Sides, back and crown of a toy robot's box head are to be one piece, closed in front by a separate face. Datum: bottom centre of the head; y back, z up, in mm.

- Face: its flanges lap outside this piece, with inner faces at x = ±14.78 and z = 36.28. The top flange has slots 4.8 x 0.5 at x = ±7, y = -9.5. Its upper corners are open beyond x = ±14.1 and above z = 35.6.
- Ears, one each side: two tabs 2.5 wide, at y = 0, z = 16.75 and 30.05, folded inside.
- Head floor: a tab 3.8 wide rises behind the back face at y = 13 and turns in with its underside at z = 0.8.
- Load: the toy, estimated at 120 g, lifted by its head, 1.2 N.
- Printed outside before forming; 20,000 a year.

Straight walls all round mean this piece can be folded rather than drawn, which keeps the flat print undistorted. It is 0.22 mm DC01 from a progressive die: a U for sides and back, with the crown folded forward from the back wall.

Four tabs join it to the face. Two 4.5 mm tabs rise from the crown through the face's slots and fold forward. One 3 mm tab on each side wall goes out through the face's open corner and 3.2 mm down over its flange, so the sides cannot spring inward.

Each side has two slots of 2.8 x 0.5 mm for the ear. The back has a 4.4 x 1.5 mm window for the floor's tab, with a 0.8 mm bar left below it for the tab to hook over. At 1.2 N these folds are hardly loaded. The tabs stay open until the face is on.

Both front corners of the crown are notched 0.5 x 0.5 mm, so that it can fold down past the open side tabs. These stand upright back to y = -8.9, and the crown reaches forward to y = -9.06, so square corners would overlap them by 0.16 mm. The notches leave 0.34 mm behind each tab and 0.28 mm beside it.

CAD program (build123d, mm):

```python
"""Head shell."""

from math import radians, tan
from build123d import *

TIN = 0.22
FOLD_R = 0.5  # inside the face's upright folds, which the side walls stop short of
TAB_R = 0.15  # inside tabs and flaps
TIP_R = 0.8  # corners of tabs and flaps
NIP = 0.1  # between a cut edge and the tab that turns round it
TAB_W, TAB_L = 3, 2.2
SLOT_W, SLOT_PLAY = 0.5, 0.3
HEAD_W, HEAD_H = 30, 36.5
HEAD_D = 26
CROWN_TAB_X, CROWN_TAB_W, CROWN_TAB_BACK = 7, 4.5, 3.5
CROWN_NOTCH = 0.5  # in the crown's front corners, which fold down past the open side tabs
CHIN_BAR = 0.8
CHIN_WINDOW_W = 4.4
CHIN_WINDOW_H = 1.5
CHEEK_TAB_H, CHEEK_TAB_BACK = 3.2, 2.6
EAR_D = 13.6
EAR_Z = 23.4
EAR_TAB_W = 2.5
SIGNS = (-1, 1)


def across(y):
    """The plane of x and z, at that y."""
    return Plane.XZ.offset(-y)


def fold(plane, points, width, t=TIN, r=TAB_R, tip=TIP_R, unfold=0):
    """A bent strip whose middle runs through the points. Its last corners are round; unfold leaves so many of its last bends straight."""
    path = [Vector(p) for p in points]
    for _ in range(unfold):
        a, b, c = path[-3:]
        turn = radians((b - a).get_angle(c - b))
        path[-2:] = [b + (b - a).normalized() * ((c - b).length - (r + t / 2) * (2 * tan(turn / 2) - turn))]
    left = [Vector(0, 0, 1).cross(b - a).normalized() for a, b in zip(path, path[1:])]
    mitres = [left[0], *((m + n) / (1 + m.dot(n)) for m, n in zip(left, left[1:])), left[-1]]
    with BuildPart() as strip:
        with BuildSketch(plane):
            sides = {s: [p + m * s * t / 2 for p, m in zip(path, mitres)] for s in SIGNS}
            with BuildLine():
                Polyline(*sides[-1], *reversed(sides[1]), close=True)
            make_face()
            for k, (m, n) in enumerate(zip(left, left[1:]), 1):
                for s in SIGNS:
                    fillet(vertices().sort_by_distance(sides[s][k])[0], r if s * m.cross(n).Z > 0 else r + t)
        extrude(amount=width / 2, both=True)
        if tip:
            fillet([strip.edges().sort_by(lambda e: (e.center() - plane.from_local_coords(path[-1] + Vector(0, 0, s * width / 2))).length)[0] for s in SIGNS], tip)
    return strip.part


def block(x, y, z):
    """A box between the ends given along each axis."""
    with BuildPart() as box:
        with Locations((sum(x) / 2, sum(y) / 2, sum(z) / 2)):
            Box(*(abs(b - a) for a, b in (x, y, z)))
    return box.part


EAR_TAB_AT = EAR_D / 2 - 0.7 * TIN


def chin_window():
    with BuildSketch() as window:
        with Locations((0, CHIN_BAR + CHIN_WINDOW_H / 2)):
            RectangleRounded(CHIN_WINDOW_W, CHIN_WINDOW_H, TIN)
    return window.sketch


CROWN_TAB_Y = -HEAD_D / 2 + CROWN_TAB_BACK
folded = True

x, y, top = HEAD_W / 2 - 1.5 * TIN, (HEAD_D - TIN) / 2, HEAD_H - 1.5 * TIN
front, wall_h, crown_w = -HEAD_D / 2 + TIN + FOLD_R, HEAD_H - 4 * TIN, HEAD_W - 8 * TIN
with BuildPart() as shell:
    add(fold(Plane.XY.offset(wall_h / 2), [(-x, front), (-x, y), (x, y), (x, front)], wall_h, r=TIN, tip=0))
    add(fold(Plane.YZ, [(y, wall_h), (y, top), (y - TAB_L, top)], crown_w, r=TIN, tip=0))
    add(block((-x - TIN / 2, x + TIN / 2), (CROWN_TAB_Y + 2 * TIN, y - 3 * TIN), (top - TIN / 2, top + TIN / 2)))
    for s in SIGNS:
        add(block((s * (x + TIN / 2 - CROWN_NOTCH), s * HEAD_W / 2), (CROWN_TAB_Y, CROWN_TAB_Y + 2 * TIN + CROWN_NOTCH), (top - TIN, top + TIN)), mode=Mode.SUBTRACT)
        over = HEAD_H + TIN / 2
        add(fold(Plane.YZ.offset(s * CROWN_TAB_X), [(CROWN_TAB_Y + TAB_L, top), (CROWN_TAB_Y, top), (CROWN_TAB_Y, over + TAB_R), (CROWN_TAB_Y - TAB_L, over + TAB_R)], CROWN_TAB_W, unfold=not folded))
        cheek, turn = s * (HEAD_W / 2 + NIP + TIN / 2), wall_h + TAB_R + TIN / 2  # out through the face's open corner and down over its flange
        add(fold(across(-HEAD_D / 2 + CHEEK_TAB_BACK), [(s * x, wall_h - TIN), (s * x, turn), (cheek, turn), (cheek, turn - CHEEK_TAB_H)], TAB_W, unfold=0 if folded else 2))
    with BuildSketch(Plane.YZ):  # the ears' slots
        with Locations((0, EAR_Z - EAR_TAB_AT), (0, EAR_Z + EAR_TAB_AT)):
            Rectangle(EAR_TAB_W + SLOT_PLAY, SLOT_W)
    extrude(amount=HEAD_W, both=True, mode=Mode.SUBTRACT)
    with BuildSketch(Plane.XZ):
        add(chin_window())
    extrude(amount=-HEAD_D, mode=Mode.SUBTRACT)

result = shell.part
```
